A small servo motor, 22,000 rpm free and 1.5 mN m stalled in either direction, needs a pinion on its 1.0 mm shaft, whose end has a straight knurl 1.04 mm across. It must stay put without a key or screw.

Measured from the motor's mounting face, the mating nylon wheel lies from 1.05 to 1.95 mm, with its axis 6.2 mm away: 52 teeth, module 0.2, 20 degrees, tips 10.6 mm, teeth thinned to 0.15 mm at the 10.4 mm pitch circle to make room for a stout pinion, for a 5.2:1 reduction. The motor's boss ends at 0.7 mm. A fixed hood, open toward the wheel, surrounds the pinion with a 3.0 mm bore and a ceiling at 2.2 mm, and the motor enters it with the pinion already fitted. Quantity: 200,000 a year.

Ten teeth of module 0.2 give the 5.2:1 ratio. They are shifted outward to 2.6 mm over the tips, which strengthens their roots and still leaves 0.2 mm to the hood.

Teeth this fine are drawn into brass wire over its whole length. Each pinion is then faced, drilled and parted off on a lathe, so no tooth is cut singly. Brass also grips a knurl well.

The bore is 1.00 mm, held to 1.02 at most, so the 1.04 mm knurl always bites by at least 0.02 mm on the diameter. Only 0.28 mm of brass lies between bore and tooth roots, which is why the press isn't heavier. A mouth 1.15 mm across starts the shaft straight.

At 1.25 mm long, the pinion covers the wheel's 0.9 mm face and stops 0.15 mm below the ceiling. Its leading tips are chamfered to lead the wheel into mesh.

CAD program (CadQuery, mm):

```python
"""Motor pinion. Its end toward the motor is z = 0, 0.8 mm above the motor's mounting face; z points away from the motor."""

import math
import cadquery as cq

MODULE = 0.2
ANGLE = 20
TEETH = 10
CENTRES = 6.2
SHIFT = 0.55
PINION_D = 2.6
WHEEL_D = 10.6
CLEARANCE = 0.12
PINION_ROOT_ROUND = 0.35  # in modules


def involute(angle):
    return math.tan(angle) - angle


PINION_L = 1.25
PINION_BORE = 1.0
PINION_MOUTH = 1.15


def polar(radius, degrees):
    return (radius * math.cos(math.radians(degrees)), radius * math.sin(math.radians(degrees)))


def involute_gear(teeth, shift, tip_d, mate_d, root_round, first_tooth):
    """Outline of a spur gear with rounded roots that clear its mate's tips; one tooth points along first_tooth."""
    alpha = math.radians(ANGLE)
    base_r, tip_r = MODULE * teeth / 2 * math.cos(alpha), tip_d / 2
    root_r = CENTRES - mate_d / 2 - CLEARANCE
    foot_r = max(base_r, root_r + root_round)
    at_base = (math.pi / 2 + 2 * shift * math.tan(alpha)) / teeth + involute(alpha)
    half = lambda r: math.degrees(at_base - involute(math.acos(min(base_r / r, 1))))
    radii = [foot_r + (tip_r - foot_r) * (k / 4) ** 1.5 for k in range(5)]
    pitch, slope = 360 / teeth, math.degrees(math.acos(min(base_r / foot_r, 1)))
    outline = cq.Workplane("XY").moveTo(*polar(foot_r, first_tooth - half(foot_r)))
    for k in range(teeth):
        a = first_tooth + k * pitch
        down, up = a + half(foot_r), a + pitch - half(foot_r)
        outline = (
            outline
            .spline([polar(r, a - half(r)) for r in radii[1:]], includeCurrent=True)
            .threePointArc(polar(tip_r, a), polar(tip_r, a + half(tip_r)))
            .spline([polar(r, a + half(r)) for r in radii[-2::-1]], includeCurrent=True)
            .spline(
                [polar(root_r, a + pitch / 2), polar(foot_r, up)],
                tangents=[polar(-1, down - slope), polar(1, up + slope)],
                includeCurrent=True,
            )
        )
    return outline.close()


def pinion(toward, length):
    """The pinion, standing on z = 0, with a tooth toward its wheel; the teeth's upper ends lead the wheel in."""
    teeth = involute_gear(TEETH, SHIFT, PINION_D, WHEEL_D, PINION_ROOT_ROUND * MODULE, toward).extrude(length)
    r = (PINION_D + MODULE) / 2
    lead_in = (
        cq.Workplane("XZ")
        .polyline([(r, length), (r - MODULE, length), (r, length - MODULE)])
        .close()
        .revolve(360, (0, 0, 0), (0, 1, 0))
    )
    return teeth.cut(lead_in)


result = (
    pinion(0, PINION_L)
    .faces("<Z")
    .workplane(origin=(0, 0, 0))
    .cskHole(PINION_BORE, PINION_MOUTH, 90)
)
```
